Your part is the barrel round the shoulder joint of a robot arm that lifts 8 kg. Datum: the joint's axis and the arm's middle plane, mm.

- From below comes an aluminium post, Ø46 with a Ø36 bore, square to the axis. A bush in that bore reaches to 33 from the axis and carries the drive pinion.
- Inside turns a bevel wheel, Ø61.5 over its teeth, on the plus side.
- The arm's crank, 20 wide and 12 thick, lies in the middle plane. It swings from 20° on one side of straight up to 124° on the other. A lip seal needs 2 to 3 on each side of it.
- End caps carry the bearings: M64 x 1.5, 10 long, seating at ±35.
- Four wires, 4.2 x 1.3 together, come up the post 16.5 to the minus side, past a flat on the bush, and step out to 20.4 as they pass the barrel's wall.

The post takes 108 N·m of bending from the arm. Outdoors, greased inside, 20 a year.

The wheel sets the bore: 62.5 mm clears its teeth by 0.5 mm all round, and is also the core of the M64 thread, so one bore serves both. With an outside of 72 mm the wall is 4.75 mm, and 4 mm under the threads.

I turn the barrel from 6061-T6 hollow bar, 70 mm long between the caps. It is the same kind of alloy as the post's tube, so the two can be welded.

A 17 mm slot lets the crank out, with 2.5 mm on each side for the seal's lips. It is milled with a side cutter that travels round the barrel. Its ends let the crank run 3° past its working range. At the 20° end the full wall then stops it if the control fails. The 124° end can't: there the slot runs into the inlet, and the wall between them is 2.1 mm at the outside and nothing at the bore. Even at 124° the crank is only 1 mm from the inlet, and a square rim on the post would overhang the slot's end, 0.1 mm from the crank, and be struck at 124.2°. So I ask the post's designer for two things. One is a 3 x 3 mm bevel on the rim's outside, across the slot's width, which leaves the crank 0.8 mm at 126°, where it widens to its plug. The other is a stop: a block welded to the post on the arm's side, before the boring. Its face, 20 x 20 mm and hollowed to the arm's Ø45 tube, is centred 60 mm out along the arm, where the crank's steel plug backs the tube. It meets the tube at 125 to 126°, while the slot leaves the crank free to 127°. It has to hold the drive's peak of 155 N·m on top of the load's 108: 263 N·m, or 4.4 kN at 60 mm. The post has neither yet, and needs both before the housing is made.

A Ø36 mm inlet continues the post's bore, so that the pinion's bush is centred right up to the gears. The two are bored in one cut after welding, since the weld would pull a finished bore out of true. The wires pass through a 7 mm hole that breaks into the inlet's edge. Wall, slot and inlet meet at the weld, and the slot takes 17 mm out of its seam on the side where the arm reaches down. Welded through the post's full wall, the rest carries the 108 N·m at about 27 MPa, a quarter of what 6061 yields at beside a weld. With the arm driven against its stop, even the whole 263 N·m would bend it to only 66 MPa, under two thirds of that yield. That needs a sound weld, so that joint is to be proof-loaded.

CAD program (build123d, mm):

```python
"""Shoulder housing: a barrel about the joint's axis, z, with x up. The post comes from -x; once it is welded on, its bore and the inlet are finished in one cut."""

import math
from collections import namedtuple
from build123d import *

Bearing = namedtuple("Bearing", "name bore ring od width")
B6203 = Bearing("6203", 17, 24.4, 40, 12)
Needle = namedtuple("Needle", "name bore od width d count wall shim_d shim_t")  # a drawn cup needle bearing, and the DIN 988 shim for its shaft
HK2012 = Needle("HK2012", 20, 26, 12, 2, 26, 1, 28, 1)
POST_D = 46
POST_WALL = 5
Joint = namedtuple("Joint", "d ball half tube_d inlet slot swing thread pitch cap_l cap_t pins bearing seat hexagon bevel crank mount drum")
Bevel = namedtuple("Bevel", "module pinion wheel shift face back")  # the profile shift thickens the pinion's teeth
Crank = namedtuple("Crank", "thick wide eye plug_d plug_l duct cone")
Mount = namedtuple("Mount", "d flat needle front back screw screw_at screw_turn turn way_d way_at")  # lengths from the joint's axis; the cables' way lies on the side of its flat
CableDrum = namedtuple("CableDrum", "disc wall")  # its disc stands this far from the crank's middle, between the gears and the wires
SpannerHoles = namedtuple("SpannerHoles", "d r floor")
SHOULDER = Joint(72, False, 35, POST_D, 36, (-8.5, 8.5), (-124, 20), 64, 1.5, 10, 5, SpannerHoles(5, 26, 35), B6203, 25, 22,
                 Bevel(2.5, 12, 24, 0.2, 11, 22), Crank(12, 20, 36, 41, 50, 6, 8), Mount(POST_D - 2 * POST_WALL, 2.5, HK2012, 33, 77, 4, (50, 60), 180, 0, 7, 18.5), CableDrum(18, 1))
OVERRUN = 3  # degrees from the end of a range to the end of its slot
ROOT_W = 18
ROOT_T = 12
UP = Vector(0, 0, 1)
BASE, TOP = (Align.CENTER, Align.CENTER, Align.MIN), (Align.CENTER, Align.CENTER, Align.MAX)


def polar(r, angle):
    return r * math.cos(math.radians(angle)), r * math.sin(math.radians(angle))


def drilled(places, d, depth):
    with Locations(*places):
        Cylinder(d / 2, depth, align=TOP, mode=Mode.SUBTRACT)


def block(x, y, z, mode=Mode.ADD):
    """A box between the limits of x, y and z."""
    with Locations((x[0], y[0], z[0])):
        Box(x[1] - x[0], y[1] - y[0], z[1] - z[0], align=Align.MIN, mode=mode)


def round_bar(d, z0, z1, mode=Mode.ADD):
    with Locations((0, 0, z0)):
        Cylinder(d / 2, z1 - z0, align=BASE, mode=mode)


def tube_seat(joint):
    """From a joint's axis to the end of the tube that is welded on its housing."""
    return math.sqrt(joint.d**2 - joint.tube_d**2) / 2


def side_cutter(d):
    """Diameter and arbor of the cutter that slots a housing, and the radius on which it goes round."""
    cutter, arbor = (50, 12) if d > 50 else (32, 8)
    return cutter, arbor, (d + arbor) / 2 + 1


def slot_ends(d, bore, swing, wide):
    """Where the cutter stops, so that a crank of this width runs a little past both ends of its swing."""
    cutter, _, centre = side_cutter(d)
    spare = min(math.acos((r**2 + centre**2 - cutter**2 / 4) / (2 * r * centre)) - math.asin(wide / 2 / r) for r in (bore / 2, d / 2))
    return swing[0] - OVERRUN + math.degrees(spare), swing[1] + OVERRUN - math.degrees(spare)


def cut_slot(d, ends, z0, z1, mode=Mode.SUBTRACT):
    cutter, _, centre = side_cutter(d)
    path = Edge.make_three_point_arc(*(polar(centre, a) for a in (ends[0], sum(ends) / 2, ends[1])))
    with BuildSketch(Plane.XY.offset(z0)) as swept:
        SlotArc(path, cutter)
    extrude(swept.sketch, z1 - z0, dir=UP, mode=mode)


def crank_section(joint):
    """Width and thickness of what passes the slot."""
    return (joint.crank.wide, joint.crank.thick) if joint.crank else (ROOT_W, ROOT_T)


def housing_slot(joint):
    return slot_ends(joint.d, housing_bore(joint), joint.swing, crank_section(joint)[0])


def housing_bore(joint):
    return joint.thread - joint.pitch


def cable_way(joint):
    """Beside the inlet, in line with the mount's flat."""
    across_z, y = polar(joint.mount.way_at, joint.mount.turn)
    return Pos(-joint.d / 2, y, -across_z) * Rot(0, -90, 0)


joint = SHOULDER

inlet = Pos(-joint.d / 2, 0) * Rot(0, -90, 0)
with BuildPart() as housing:
    if joint.ball:
        Sphere(joint.d / 2)
        round_bar(joint.d + 2, -joint.half, joint.half, Mode.INTERSECT)
        block((-joint.d, -tube_seat(joint)), (-joint.d, joint.d), (-joint.d, joint.d), Mode.SUBTRACT)
    else:
        round_bar(joint.d, -joint.half, joint.half)
    round_bar(housing_bore(joint), -joint.half, joint.half, Mode.SUBTRACT)
    drilled([Pos(0, 0, joint.half), Pos(0, 0, -joint.half) * Rot(180, 0, 0)], joint.thread, joint.cap_l + 0.5)
    drilled([inlet], joint.inlet, joint.d / 2)
    drilled([cable_way(joint)], joint.mount.way_d, joint.d / 2)
    cut_slot(joint.d, housing_slot(joint), *joint.slot)  # a block on the post has to stop the arm before the crank meets the end by the inlet

result = housing.part
```
